A guide rail and a gear rack run side by side along a welded beam, and both need a true bed. Please design that bed; we need 20 a year.

Datum: the rail's centreline. The tube beneath is 100 mm wide, from 35 mm inboard to 65 mm outboard, and 1,920 mm long with 20 mm caps. Its top wall has a 9 mm hole under each rail screw, where a tap can run out. The rail is 34 mm wide and 1,950 long, with 24 M8 screws at 80 mm. The rack is 1,920 long. Its back face lies 57 mm outboard, its screws 69 mm (16 × M8 at 125 mm) and its pitch line 92 mm. Both stand 29.5 mm above the tube. Rail screws reach 13 mm below that plane, rack screws 15 mm. End plates stand 1,960 mm apart.

The rail carries 9 kN; the rack is pushed lengthwise with up to 4.1 kN. Both must lie straight and parallel. The beam is too long for our mills but fits the grinder.

Rail and rack must agree with each other more than with anything else, so they share one bar and are ground in one set-up. It is S235 flat bar, 1,950 × 110 × 30 mm, sawn, welded to the tube, then ground down by 0.5 mm to the 29.5 mm plane.

A strip 40 mm wide between the rack's back and the rail's flank stays unground. Locating strips are welded on this land, one facing each part, and their flanks are ground with the seats. They do the work of a milled shoulder.

The bar reaches 20 mm past the tube's outer side, so it supports the rack beneath its screws. All 40 M8 threads go right through, which leaves more length than the screws need. Two reamed 10 mm holes, 1,750 mm apart in the rack's screw line, take dowels, so the 4.1 kN doesn't rest on friction alone.

The part in OpenSCAD (millimetres):

```openscad
/*
Beam front seat.

The origin is the middle of the bar's underside, which lies on the tube. The rail's centreline is at y = 30, and outboard is -y.
RAIL2_Y, RACK2_Y and FRONT_SEAT_Y are measured from the middle of the whole beam; this rail is the one at -RAIL2_Y.
*/

$fn = 96;
eps = 0.01;

GRIND = 0.5;  // comes off seats and running faces after welding and straightening; ground, as the long weldments are larger than mill and router
DOWEL = 10;
RAIL_L = 1950;
RAIL35_W = 34;
RAIL35_PITCH = 80;
RAIL35_HOLES = 24;
LONG_RACK = 1920;
RACK_BACK = 35;
RACK_HOLE_PITCH = 125;
RACK_HOLE_Y = 23;
RAIL2_Y = 205;
RACK2_Y = -297;
BEAM_FRONT_SEAT = [RAIL_L, 110, 30 - GRIND];
FRONT_SEAT_Y = -235;

module through(points, d, t) {
    for (p = points)
        translate([p[0], p[1], -eps])
            cylinder(d = d, h = t + 2 * eps);
}

// A bar that is ground down to t, but for the land of its datum strip, between two values of y.
module seat_bar(length, width, t, shoulder) {
    translate([-length / 2, -width / 2, 0])
        cube([length, width, t]);
    translate([-length / 2, shoulder[0], t - eps])
        cube([length, shoulder[1] - shoulder[0], GRIND + eps]);
}

function rail_holes(pitch, count, y = 0) =
    [for (k = [0 : count - 1]) [pitch * (k - (count - 1) / 2), y]];

function rack_holes(length, y, x = 0) =
    let (count = floor(length / RACK_HOLE_PITCH) + 1)
    [for (k = [0 : count - 1]) [x + RACK_HOLE_PITCH * (k - (count - 1) / 2), y]];

function rack_pins(length, y, x = 0) =
    [for (side = [-1, 1]) [x + side * (floor(length / RACK_HOLE_PITCH) - 1) * RACK_HOLE_PITCH / 2, y]];

FRONT_SHOULDER = [RACK2_Y + RACK_BACK - FRONT_SEAT_Y, -RAIL2_Y - RAIL35_W / 2 - FRONT_SEAT_Y];  // between rack and rail

difference() {
    seat_bar(BEAM_FRONT_SEAT[0], BEAM_FRONT_SEAT[1], BEAM_FRONT_SEAT[2], FRONT_SHOULDER);
    through(rack_pins(LONG_RACK, RACK2_Y + RACK_HOLE_Y - FRONT_SEAT_Y), DOWEL, BEAM_FRONT_SEAT[2]);
    through(rail_holes(RAIL35_PITCH, RAIL35_HOLES, -RAIL2_Y - FRONT_SEAT_Y), 8, BEAM_FRONT_SEAT[2]);
    through(rack_holes(LONG_RACK, RACK2_Y + RACK_HOLE_Y - FRONT_SEAT_Y), 8, BEAM_FRONT_SEAT[2]);
}
```
